Fixed rack for the horizontal axis of a dipping machine, in a dry bay.

- Datum: the upright face of a 15 mm aluminium plate to which the rack is fixed.
- Pinion: module 1.5, 20 teeth, 20° pressure angle. Its teeth lie 2 to 22 mm from the datum, its axis 15 mm above the rack's pitch line.
- The pinion rolls 326 mm, overrun included.
- Play in the mesh: 0.1 mm in all, half of it from the rack.
- Force along the rack: 745 N rated.
- A moving plate passes 28 mm from the datum, and a guide carriage 78 mm below the pitch line.
- 20 a year.

A 25 mm square bar of C45 covers the pinion's full width and stays 3 mm clear of the moving plate. It is sawn, drilled and counterbored, then toothed on the rack mill.

The length is 400 mm, which leaves 37 mm beyond the pinion's axis at each end of its 326 mm run, so the teeth in mesh are always whole. The gaps are 0.05 mm wider than half a pitch, the rack's share of the play. At 745 N the tooth root sees about 745 / (20 x 1.5 x 0.48) = 52 MPa, low for C45.

Five M6 screws, 80 mm apart, hold it to the plate. They sit 13.5 mm below the pitch line, so 6 mm of steel remains between counterbore and tooth root. The counterbores are 7 mm deep and sink the 6 mm heads, because the plate passes so close.

The part in CadQuery (millimetres):

```python
"""Rack. Along x, its pitch line on the x axis and its teeth toward +y."""

import math
import cadquery as cq

MODULE = 1.5
BACKLASH = 0.1
RACK, RACK_L, RACK_GAPS, RACK_SCREW_YS, RACK_SCREW_DROP = 25, 400, 83, (-160, -80, 0, 80, 160), 13.5
CLEARANCE = {3: 3.4, 4: 4.5, 5: 5.5, 6: 6.6, 8: 9}
COUNTERBORE = {4: 8, 5: 10, 6: 11}


def row(count, pitch):
    return [(k - (count - 1) / 2) * pitch for k in range(count)]


slope, pitch = math.tan(math.radians(20)), math.pi * MODULE
top, root = (pitch + BACKLASH) / 4 + MODULE * slope, (pitch + BACKLASH) / 4 - 1.25 * MODULE * slope

profile = [(-RACK_L / 2, MODULE - RACK), (-RACK_L / 2, MODULE)]
for x in row(RACK_GAPS, pitch):
    profile += [(x - top, MODULE), (x - root, -1.25 * MODULE), (x + root, -1.25 * MODULE), (x + top, MODULE)]
profile += [(RACK_L / 2, MODULE), (RACK_L / 2, MODULE - RACK)]

result = (
    cq.Workplane("XY")
    .polyline(profile)
    .close()
    .extrude(RACK)
    .faces(">Z")
    .workplane(origin=(0, 0, RACK))
    .pushPoints([(x, -RACK_SCREW_DROP) for x in RACK_SCREW_YS])
    .cboreHole(CLEARANCE[6], COUNTERBORE[6], 7)
)
```
